A 42 mm stepper, 48 mm long, has to hang beside an upright wall and drive a belt that runs up to a screw. With the middle of the motor's face as datum and x toward the wall: the motor has M3 threads on a 31 mm square and a 22 mm pilot; the wall's face is at x = 23 and has M4 threads 41 mm to the rear, at z = 1 and 14; the belt runs at x = 17 and pulls upward with 86 N plus its preload, on a pulley under 17 mm across that fills most of the gap. The belt must be tensioned here, a floor lies 27.9 mm below the datum, and 250 a year are wanted.

The motor's face and the wall are parallel and 23 mm apart, with the pulley between them. A Z-shaped bracket joins them behind the pulley and leaves the belt's way up open. Two bends in one laser-cut blank do it, so there is no case for milling.

I use 2.66 mm steel, DC01, zinc-plated. The motor plate is 44 mm square with a 22.3 mm hole for the pilot; its lower edge is 5.9 mm off the floor with the screws in the middle of their slots, and 4.1 mm with the bracket right down. The web stands 26 mm behind the shaft, clear of the pulley.

The foot's two holes are upright slots with 3.5 mm of travel. Sliding the bracket down tightens the belt, and no idler is needed. With 41 mm of offset, the 86 N makes 3.5 N m, or 270 N at each screw across 13 mm. The slots are 0.5 mm wider than the screws, so their sides would take this only after the bracket had turned 2.2° and let the shaft rise 1.6 mm, which slackens the belt. Friction at the foot therefore has to hold this moment as well as the upward pull, so the M4 screws need 9 mm washers, as their heads barely span the slots, and must be tightened to 2.5 N m. Each then clamps with about 3.1 kN and, at a friction of 0.15, holds 470 N. That is enough for 147 N at the belt, so the preload may add up to 60 N.

The model, in FreeCAD:

```python
"""Motor bracket."""

import FreeCAD as App
import Part
from FreeCAD import Vector

RIGHT = Vector(1, 0, 0)
BOTH = (-1, 1)
CLEAR = {3: 3.4, 4: 4.5, 5: 5.5}
THICK_SHEET = 2.66
BASE_W = 352
WALL_T = 7
X_MOTOR_FACE, BRACKET_W, BRACKET_LEG, BRACKET_FOOT, BRACKET_LOW, BRACKET_SLOT = 146, 44, 26, 22, -7, 3
MOTOR_HOLES = 31
MOTOR_PILOT = 22
LEG_X = BASE_W / 2
WALL_X = LEG_X - WALL_T
BRACKET_SCREWS = [(BRACKET_LEG + BRACKET_FOOT - 7, z) for z in (1, 14)]
MOTOR_SCREWS = [(i * MOTOR_HOLES / 2, j * MOTOR_HOLES / 2) for i in BOTH for j in BOTH]


def corners(shape, *points):
    """The edges whose middles are nearest to the points."""
    return [min(shape.Edges, key=lambda e: e.CenterOfMass.distanceToPoint(p)) for p in points]


def hole(d, depth, y, z):
    """A cutter for a round hole along x, from the motor face."""
    return Part.makeCylinder(d / 2, depth, Vector(0, y, z), RIGHT)


def slot(length, d, depth, x, y, z):
    """A cutter for an upright slot, length between its centres, from x to the right."""
    r, low, high = d / 2, z - length / 2, z + length / 2
    a, b = Vector(x, y - r, low), Vector(x, y + r, low)
    c, e = Vector(x, y + r, high), Vector(x, y - r, high)
    outline = Part.Wire([
        Part.Arc(a, Vector(x, y, low - r), b).toShape(),
        Part.LineSegment(b, c).toShape(),
        Part.Arc(c, Vector(x, y, high + r), e).toShape(),
        Part.LineSegment(e, a).toShape(),
    ])
    return Part.Face(outline).extrude(RIGHT * depth)


def folded(t, reach, low, high):
    """Sheet t thick from low to high, with two bends at inner radius t."""
    leg, end = BRACKET_LEG, BRACKET_LEG + BRACKET_FOOT
    path = [(0, 0), (0, leg + t), (reach - t, leg + t), (reach - t, end)]
    other = [(t, 0), (t, leg), (reach, leg), (reach, end)]
    points = [Vector(x, y, low) for x, y in other + path[::-1]]
    sheet = Part.Face(Part.makePolygon(points + points[:1])).extrude(Vector(0, 0, high - low))
    middle = (low + high) / 2
    for r, bends in ((t, (other[1], path[2])), (2 * t, (path[1], other[2]))):
        sheet = sheet.makeFillet(r, corners(sheet, *[Vector(x, y, middle) for x, y in bends]))
    return sheet


reach, t = WALL_X - X_MOTOR_FACE, THICK_SHEET
half = BRACKET_W / 2

bracket = folded(t, reach, BRACKET_LOW, half)

plate = Part.makeBox(t, BRACKET_W, BRACKET_W, Vector(0, -half, -half))
rounded = [(-half, -half), (-half, half), (half, -half)]
plate = plate.makeFillet(2, corners(plate, *[Vector(t / 2, y, z) for y, z in rounded]))
bracket = bracket.fuse(plate).removeSplitter()

cutters = [hole(MOTOR_PILOT + 0.3, t, 0, 0)]
cutters += [hole(CLEAR[3], t, y, z) for y, z in MOTOR_SCREWS]
# slots set the belt's tension
cutters += [slot(BRACKET_SLOT, CLEAR[4], t, reach - t, y, z) for y, z in BRACKET_SCREWS]
for cutter in cutters:
    bracket = bracket.cut(cutter)

result = bracket.removeSplitter()
Part.show(result)
```
